This is one half of a pool cleaner's flooded hull, 30,000 a year, used in sun and chlorinated water. The datum is the foot's centre on the floor; x and height lie in the seam plane.

- Clear a 65 mm tube that leans 45° toward +x from height 40.
- Three 3.5 x 16 mm thread-forming screws come from the other half at (99, 194), (154, 139) and (-32, 87). Their heads seat 4 mm beyond the seam.
- At each screw a tab, up to 3 mm thick and centred on the seam, has a 6.2 mm hole. Locate the tabs and keep threads off them; those on the tube carry 30 N each.
- The other half's lip is 1.8 mm high and starts 1.35 mm in from the outside.
- Stand on a domed skirt 48 mm high.
- Hold half of a 22 x 32 mm steel slug, lying across the seam at (-51.5, 63).
- Hold a 9 mm foam piece by 9 mm holes at (33.5, 139) and (52, 158).
- Let trapped air out at the top.

The hull carries little, so I make it a 2.5 mm skin, injection moulded in ASA for the sun. Everything inside stands square to the seam, so one pull forms it.

Each screw has a boss with a tapered pilot hole, 2.7 to 3.0 mm. The boss's end is a 6 mm sleeve that runs 1.4 mm past the seam, through the tab's hole. The tab bears on plastic and never touches the thread: 30 N on a sleeve 6 mm wide and 2.4 mm long behind its bevel is 2.1 MPa.

The rebate starts 1.15 mm in from the outside and is 2 mm deep, which leaves 0.2 mm round the lip. A drafted cup holds the slug, and its stop leaves 0.3 mm for the saw's tolerance. Two hollow pegs take the foam.

An 8 mm vent opens over the tube and half of another lies in the seam. Seven dimples, 0.6 mm deep, give fingers a hold beside the seam.

The model, in build123d:

```python
"""Right shell. The origin is the foot's centre on the floor and y is the height; the half is built from the seam toward +z, then mirrored to -z."""

import math
from functools import cache
from build123d import *

LEAN, AXIS_Z = 45, 40
WALL, PLAY = 2.5, 0.25
SHAPE_SINK = 0.6  # the widest line of the round bodies lies this far past the seam, for draft
SPINE = [  # seam x, seam y, half depth, half width
    (-72, 38, 37, 34), (-71, 65, 37, 33), (-67, 88, 35, 31), (-58, 112, 32, 28), (-46, 133, 29, 25),
    (-30, 153, 26, 23), (-10, 171, 24, 22), (13, 186, 24, 22), (40, 200, 24, 23), (66, 210, 24, 23),
    (91, 217, 24, 23), (116, 220, 24, 22), (141, 221, 24, 21)]
BOOT_X = -8
BOOT = [(42, 73, 52), (52, 66, 48), (62, 59, 43), (72, 51, 38), (82, 42, 32), (92, 33, 24), (102, 25, 17), (112, 18, 11)]  # height, half length, half width
OVAL_OUT = (112, 11, -9, 100, 73)  # station, height above the axis, turn, half length, half height
OVAL_IN = (107, 6, 0, 67, 51)
OVAL_FLOOR = (107, 7, 0, 65, 43)
RECESS_Z = 12  # floor of the recess, beside the tube
OVAL_H, OVAL_TILT = 44, 3  # the crest leans in toward the bottom, in degrees
OVAL_WAY = [  # share of the way from OUT (0) over IN (1) to FLOOR (2), height, way the face looks, share of the lean
    (-0.12, -4, 3, 0), (-0.08, 8, 3, 0.25), (-0.04, 20, 3, 0.5), (0, 32, 10, 0.8), (0.16, 41, 45, 1), (0.5, OVAL_H, 90, 1),
    (0.84, 41, 135, 1), (1, 32, 160, 0.8), (1.5, 22, 165, 0.4), (2, RECESS_Z, 170, 0)]
CREASE_R, BLEND_R = 3, 10
DIMPLES, DIMPLE_FROM, DIMPLE_STEP, DIMPLE_OFF = 7, 77, 34, 7  # finger grips: how far along the seam, and how far beside it
DIMPLE = (14, 4, 0.6)  # half length, half width and depth, on a flat face
LIP_IN, LIP_H, LIP_PLAY = 1.35, 1.8, 0.2  # lapped seam
LIP_RUN, REBATE_RUN = (0.09, 0.94), (0.08, 0.95)  # shares of the seam's length: the lip stops short of the rebate's ends
EAR_AT = 179
EAR_OFF = 39
EAR_T = 3
LOW_SCREW = (-32, 87)
WELL_D, BOSS_WALL, SCREW_HOLE, PILOT_D, PILOT_L, PILOT_BOSS_D = 7.3, 1.7, 4, 2.8, 12, 8.4
SLEEVE_D = 6
VENT_D, RING_VENT_AT, SEAM_VENT = 8, 190, (120, 220)
BALLAST_D, BALLAST_L, BALLAST_AT = 22, 32, (-51.5, 63)  # keeps the nose down
CUP_WALL, CUP_Z, BALLAST_PLAY = 1.5, 8, 0.3  # the end play outlasts the saw's tolerance
FLOAT_AT = (107, 33)
PEG_D, PEG_STEP, PEG_UP = 9, 26, 13.6
SKIRT = [(27, -12, 89, 74), (35, -12, 87, 72), (42, -11, 82, 66), (46, -9, 73, 56), (48, -8, 58, 41)]  # height, centre x, half length, half width
ROOF_AT = 10
ROOF_TOP = ROOF_AT + WALL
BUSH_WALL = 2
TUBE_R, TUBE_AT, NECK_AT = 32.5, ROOF_TOP + BUSH_WALL, 225
TUBE_L = NECK_AT - TUBE_AT
END_PLAY = 0.1
UP = (Align.CENTER, Align.CENTER, Align.MIN)
SIDE = Pos(0, AXIS_Z) * Rot(0, 0, LEAN)  # stations and heights above the axis, in a shell
SCREWS = [(SIDE * Pos(EAR_AT, off)).position for off in (EAR_OFF, -EAR_OFF)] + [Vector(LOW_SCREW)]
PEGS = [(side * PEG_STEP / 2, PEG_UP) for side in (-1, 1)]
SCREW_SEAT = EAR_T / 2 + WALL


def slope(degrees):
    return math.tan(math.radians(degrees))


def polar(r, degrees):
    return Vector(r, 0).rotate(Axis.Z, degrees)


def between(a, b, k):
    return [p + (q - p) * k for p, q in zip(a, b)]


def profile(*points, plane=Plane.XZ):
    """A closed outline of straight lines; as (radius, z) it is a section to revolve."""
    with BuildSketch(plane) as sketch:
        with BuildLine():
            Polyline(*points, close=True)
        make_face()
    return sketch.sketch


def faired(rows, rounds=2):
    """Rows of a loft with their corners cut, so that the surface runs smoothly between them."""
    for _ in range(rounds):
        rows = [rows[0], *(between(a, b, k) for a, b in zip(rows, rows[1:]) for k in (0.25, 0.75)), rows[-1]]
    return rows


def oval_section(place, a, b):
    """An oval of half axes a and b, as a closed spline that starts at +x."""
    points = [(a * p.X, b * p.Y) for p in (polar(1, k * 22.5) for k in range(16))]
    return Plane(place) * Face(Wire([Edge.make_spline([Vector(p) for p in points], periodic=True, parameters=list(range(17)))]))


def arch_section(place, a, b):
    """The upper half of an oval of half axes a and b, with a keel under it that the seam cuts away."""
    points = [Vector(a * p.X, b * p.Y) for p in (polar(1, k * 22.5) for k in range(9))]
    ends = [Vector(0, way * b * math.pi / 8) for way in (1, -1)]
    arch = Edge.make_spline(points, ends, parameters=list(range(9)), scale=False)
    return Plane(place) * Face(Wire([arch, *Wire.make_polygon([points[-1], (0, -b), points[0]], close=False).edges()]))


def dome(inset=0.0):
    """The skirt's outer body, or with an inset the room under it."""
    rows = []
    for k, (z, x, a, b) in enumerate(SKIRT):
        inward = polar(inset, 90 * k / (len(SKIRT) - 1))
        rows.append((z - inward.Y - (inset > 0 and k == 0), x, a - inward.X, b - inward.X))
    with BuildPart() as body:
        loft([oval_section(Pos(x, 0, z), a, b) for z, x, a, b in rows])
    return body.part


def spine(wall):
    """The rounded back, from the front of the skirt to the neck."""
    sections, deeper = [], 0.7 * wall  # the room inside widens on past the seam, to the end of the lip
    for k, (x, y, deep, wide) in enumerate(SPINE):
        before, after = SPINE[max(k - 1, 0)], SPINE[min(k + 1, len(SPINE) - 1)]
        along = (Vector(after[:2]) - Vector(before[:2])).normalized()
        inward = Vector(along.Y, -along.X)
        place = Plane(Vector(x, y, -SHAPE_SINK - deeper) + inward * deep, x_dir=inward, z_dir=-along).location
        sections.append(arch_section(place, deep - wall, wide - wall + deeper))
    with BuildPart() as body:
        loft(sections)
    return body.part


def boot(wall):
    """The low cone with which the shells stand on the skirt."""
    with BuildPart() as body:
        loft([arch_section(Pos(BOOT_X, y, -SHAPE_SINK - 0.8 * wall) * Rot(90, 0, 0), a - 1.2 * wall, b - 0.3 * wall) for y, a, b in BOOT])
    return body.part


def oval(wall):
    """The side oval: up its outer wall, over its round crest and down into the recess."""
    rows = []
    for across, z, facing, share in OVAL_WAY:
        ring = between(OVAL_OUT, OVAL_IN, across) if across <= 1 else between(OVAL_IN, OVAL_FLOOR, across - 1)
        inward = polar(wall, facing)
        rows.append((*ring[:3], ring[3] - inward.X, ring[4] - inward.X, z - inward.Y, OVAL_TILT * share))
    rows[-1] = (*rows[-1][:5], RECESS_Z - wall, 0)
    with BuildPart() as body:
        loft([oval_section(SIDE * Pos(s, up, z) * Rot(tilt, 0, turn), a, b) for s, up, turn, a, b, z, tilt in faired(rows)])
    return body.part


def crest_prism():
    """All that lies inside the oval's crest, where spine and boot have no place."""
    s, up, turn, a, b = between(OVAL_OUT, OVAL_IN, 0.5)
    with BuildPart() as room:
        with BuildSketch(Plane(SIDE * Pos(s, up) * Rot(0, 0, turn))):
            Ellipse(a, b)
        extrude(amount=2 * OVAL_H, both=True)
    return room.part


@cache
def hollow():
    """The room inside spine, boot and oval."""
    with BuildPart() as room:
        add(spine(WALL))
        add(boot(WALL))
        add(crest_prism(), mode=Mode.SUBTRACT)
        add(oval(WALL))
    return room.part


def skirt_room():
    """What the skirt takes from a shell."""
    return Plane.XZ.location.inverse() * Pos(0, 0, END_PLAY) * dome()


def tube_room():
    """What the body tube takes from a shell."""
    with BuildPart() as room:
        with Locations(SIDE * Pos(ROOF_TOP, 0) * Rot(0, 90, 0)):
            Cylinder(TUBE_R + END_PLAY, TUBE_L + 20, align=UP)
    return room.part


def seam_vent():
    """Lets the air out of the spine when the head is sunk."""
    with BuildPart() as room:
        with BuildSketch(Plane((*SEAM_VENT, -LIP_H), x_dir=(0, 0, 1), z_dir=(0, 1, 0))):
            SlotCenterToCenter(2 * LIP_H, VENT_D)
        extrude(amount=6, both=True)
    return room.part


def well(floor, wall=0.0):
    """A screw well from its floor outward, or with a wall the boss round it."""
    with BuildPart() as body:
        with Locations((0, 0, floor)):
            Cone(WELL_D / 2 + wall, WELL_D / 2 + wall + 50 * slope(1), 50, align=UP)
    return body.part


def droplet(a, b, high):
    """A low oval cap, a long and b wide to each side."""
    r = (b**2 + high**2) / (2 * high)
    with BuildPart() as drop:
        with BuildSketch(Plane.XZ.shift_origin((0, 0, high - r))):
            Ellipse(a * r / b, r)
            split(bisect_by=Plane.XZ)
        revolve(axis=Axis((0, 0, high - r), (1, 0, 0)))
        split(bisect_by=Plane.XY.offset(-1))
    return drop.part


def dimples():
    """The row of oval hollows beside the seam."""
    back, seam, hollows = spine(0), Edge.make_spline([Vector(x, y, DIMPLE_OFF) for x, y, _, _ in SPINE]), []
    for k in range(DIMPLES):
        share = (DIMPLE_FROM + k * DIMPLE_STEP) / seam.length
        along = seam % share
        point, normal = back.find_intersection_points(Axis(seam @ share, (along.Y, -along.X, 0)))[0]
        hollows.append(Plane(point, x_dir=along - normal * along.dot(normal), z_dir=-normal) * droplet(*DIMPLE))
    return hollows


@cache
def skin():
    """The outside of one shell: the spine blends into the boot, and both into the oval."""
    bottom = Plane((0, BOOT[0][0] + 1, 0), z_dir=(0, 1, 0))
    with BuildPart() as body:
        add(spine(0))
        add(boot(0))
        add(crest_prism(), mode=Mode.SUBTRACT)
        split(bisect_by=Plane.XY)
        split(bisect_by=bottom)
        flanks = body.faces().filter_by(GeomType.BSPLINE).sort_by(SortBy.AREA)[-2:]
        fillet([edge for edge in flanks[0].edges() if edge in flanks[1].edges()], BLEND_R)
        add(oval(0).split(Plane.XY).split(bottom))
        add(tube_room(), mode=Mode.SUBTRACT)
        *flanks, side = body.faces().filter_by(GeomType.BSPLINE).sort_by(SortBy.AREA)
        fillet([edge for edge in side.edges() if any(edge in flank.edges() for flank in flanks)], CREASE_R)
        add(dimples(), mode=Mode.SUBTRACT)
    return body.part


def seam_faces():
    """The faces in which the shells meet, one above the body tube and one below it."""
    return [face for face in skin().faces().filter_by(Plane.XY) if abs(face.center().Z) < WALL]


def seam_band(inset, shares):
    """Strips of the seam faces along the spine and along the oval's back, inset from the outside."""
    start, stop = shares
    with BuildSketch() as band:
        for seam in seam_faces():
            edge = max(seam.edges(), key=lambda edge: abs((SIDE.inverse() * Pos(edge @ 0.5)).position.Y) * edge.length)
            way = [start + (stop - start) * k / 24 for k in range(25)]
            way = way if (edge @ 0).Y < (edge @ 1).Y else [1 - t for t in way]
            across = [(edge % t).cross(Vector(0, 0, 1)) for t in way]
            inward = math.copysign(1, across[12].dot(seam.center() - edge @ 0.5))
            with BuildLine():
                sides = [Spline(*[edge @ t + n * inward * d for t, n in zip(way, across)]) for d in (inset, inset + WALL)]
                for end in (0, 1):
                    Line(sides[0] @ end, sides[1] @ end)
            make_face()
    return band.sketch


def lip():
    return extrude(seam_band(LIP_IN, LIP_RUN), LIP_H, dir=(0, 0, -1), mode=Mode.PRIVATE)


def rebate():
    return extrude(seam_band(LIP_IN - LIP_PLAY, REBATE_RUN), LIP_H + LIP_PLAY, dir=(0, 0, 1), mode=Mode.PRIVATE)


def well_floor(lipped):
    return SCREW_SEAT if lipped else EAR_T / 2 + PILOT_L


def ring_vent():
    """Lets the air out of the top of the oval."""
    with BuildPart() as room:
        with Locations(SIDE * Pos(RING_VENT_AT, 0, TUBE_R + 2)):
            Cone(VENT_D / 2, VENT_D / 2 + 15 * slope(2), 15, align=UP)
    return room.part


@cache
def shell_room(lipped):
    """The hollow of a shell, with its screw bosses, the ballast's cup and the float's pegs standing in it."""
    cup_r = BALLAST_D / 2 + PLAY
    with BuildPart() as cup:
        with Locations((*BALLAST_AT, CUP_Z)):
            Cone(cup_r + CUP_WALL, cup_r + CUP_WALL + 40 * slope(0.6), 40, align=UP)
            Cone(cup_r + 0.1, cup_r + 0.1 - 40 * slope(0.6), 40, align=UP, mode=Mode.SUBTRACT)
        with BuildSketch(Plane((*BALLAST_AT, BALLAST_L / 2 + BALLAST_PLAY))):
            Rectangle(2 * cup_r + CUP_WALL, CUP_WALL)
        extrude(amount=25, taper=-0.6)
    with BuildPart() as posts:
        with Locations(*SCREWS):
            add(well(well_floor(lipped) - WALL, BOSS_WALL))
            if not lipped:
                with Locations((0, 0, EAR_T / 2)):
                    Cone(PILOT_BOSS_D / 2, PILOT_BOSS_D / 2 + PILOT_L * slope(0.6), PILOT_L, align=UP)
        with Locations(*[SIDE * Pos(*FLOAT_AT) * Pos(*peg, 1) for peg in PEGS]):
            Cone(PEG_D / 2 - 0.15, PEG_D / 2, RECESS_Z, align=UP)
            Cone(PEG_D / 2 - CUP_WALL, PEG_D / 2 - CUP_WALL - 0.15, RECESS_Z, align=UP, mode=Mode.SUBTRACT)
    with BuildPart() as room:
        add(hollow())
        add([cup.part, posts.part], mode=Mode.SUBTRACT)
    return room.part


def sleeves():
    """The ends of the pilot bosses, which stand past the seam."""
    r, end = SLEEVE_D / 2, END_PLAY - EAR_T / 2
    with BuildPart() as posts:
        with Locations(*SCREWS):
            add(revolve(profile((0, end), (r - 0.4, end), (r - 0.03, end + 0.5), (r, EAR_T / 2), (0, EAR_T / 2)), Axis.Z, mode=Mode.PRIVATE))
    return posts.part


def screw_holes(lipped):
    depth = well_floor(lipped) + EAR_T
    with BuildPart() as holes:
        with Locations(*SCREWS):
            add(well(well_floor(lipped)))
            if lipped:
                Cylinder(SCREW_HOLE / 2, depth, align=UP)
            else:
                with Locations((0, 0, -EAR_T / 2)):
                    Cone(PILOT_D / 2 - 0.05, PILOT_D / 2 + 0.1, depth, align=UP)
    return holes.part


def shell(lipped):
    """A half of the body. The lipped half takes the screws' heads, the other their threads."""
    with BuildPart() as part:
        add(skin())
        if lipped:
            add(lip())
        else:
            add(rebate(), mode=Mode.SUBTRACT)
        add(shell_room(lipped), mode=Mode.SUBTRACT)
        if not lipped:
            add(sleeves())
        for opening in (screw_holes(lipped), skirt_room(), seam_vent(), ring_vent()):
            add(opening, mode=Mode.SUBTRACT)
    return part.part


# The left shell's mirror image, with pilot holes under its wells
with BuildPart() as part:
    add(mirror(shell(lipped=False), Plane.XY, mode=Mode.PRIVATE))

result = part.part
```
